The plow of a small snow robot hangs on two upright lugs that stand forward from a steel nose plate, 5 mm thick. Design the lug. Twenty are needed a year.

Distances are forward from the nose plate's front face; heights are from the lower bolt. Two M10 bolts, both 17 mm forward, at heights 0 and 124 mm, clamp a 5 mm steel cheek against the lug's outer side. Bolt heads sit on the inner side.

A 40 mm square tube, welded to the cheeks, passes in front of the lug. Its lower rear corner is 32 mm forward at height 108, and its rear face leans forward by 10 degrees going up. Keep clear of the weld round it, about 5 mm.

When the blade catches a kerb, either bolt can load the lug with 1.5 kN in any direction in the cheek's plane. Expect salt, slush and knocks.

I make the lug from 6 mm S355, cut by laser, welded by its straight back edge to the nose plate and powder coated with it. Steel suits the plate it joins and takes the knocks.

The back edge is 154 mm long, from 18 mm below the lower bolt to 12 mm above the upper one, so both bolt loads enter a long weld. Holes are 11 mm for M10.

The front edge follows the tube. At the lower bolt the lug is 32 mm deep and at the upper one 29 mm. Between them, at the tube's corner, a waist cuts it to 25 mm and leaves 7 mm for the weld bead. A straight front edge at 32 mm would touch that corner.

The upper hole has the least metal in front: 12 - 5.5 = 6.5 mm. Pulled forward, 1,500 N shears 2 × 6.5 × 6 = 78 mm², or 19 MPa, so the waist costs no needed strength.

The model, in FreeCAD:

```python
"""Nose lug. Its waist leaves room for the weld round the cross tube.

Drawn in the robot's coordinates: forward is -x and up is +y. The nose plate's front face is at x = -407, the lower bolt at y = 230.
"""

import math

import FreeCAD as App
import Part
from FreeCAD import Vector

PLATE = 5
HEAVY = 6
CLEAR = {3: 3.2, 4: 4.5, 6: 6.6, 8: 9, 10: 11, 12: 13}
BOX_FRONT = -402
NOSE_X = BOX_FRONT - PLATE
CHEEK_BOLTS = ((-424, 354), (-424, 230))


def outline(*corners):
    """A face through corners (x, y) or (x, y, radius)."""
    points = [Vector(c[0], c[1], 0) for c in corners]
    edges = []
    ends = []
    for i, corner in enumerate(corners):
        p = points[i]
        start = end = p
        if len(corner) == 3:
            radius = corner[2]
            a = (points[i - 1] - p).normalize()
            b = (points[(i + 1) % len(points)] - p).normalize()
            half = a.getAngle(b) / 2
            start = p + a * (radius / math.tan(half))
            end = p + b * (radius / math.tan(half))
            middle = p + (a + b).normalize() * (radius / math.sin(half) - radius)
            edges.append(Part.Arc(start, middle, end).toShape())
        ends.append((start, end))
    for (_, start), (end, _) in zip(ends, ends[1:] + ends[:1]):
        edges.append(Part.LineSegment(start, end).toShape())
    return Part.Face(Part.Wire(Part.sortEdges(edges)[0]))


def holes(places, d):
    return [Part.makeCylinder(d / 2, HEAVY + 2, Vector(x, y, -1)) for x, y in places]


x, z = CHEEK_BOLTS[0]
lug = outline((NOSE_X, 212), (NOSE_X, z + 12), (x - 12, z + 12, 10), (x - 12, z - 4, 6), (x - 8, z - 12, 6), (x - 8, z - 26, 6), (x - 15, z - 40, 6), (x - 15, 212, 10)).extrude(Vector(0, 0, HEAVY))
for hole in holes(CHEEK_BOLTS, CLEAR[10]):
    lug = lug.cut(hole)

result = lug
Part.show(result)
```
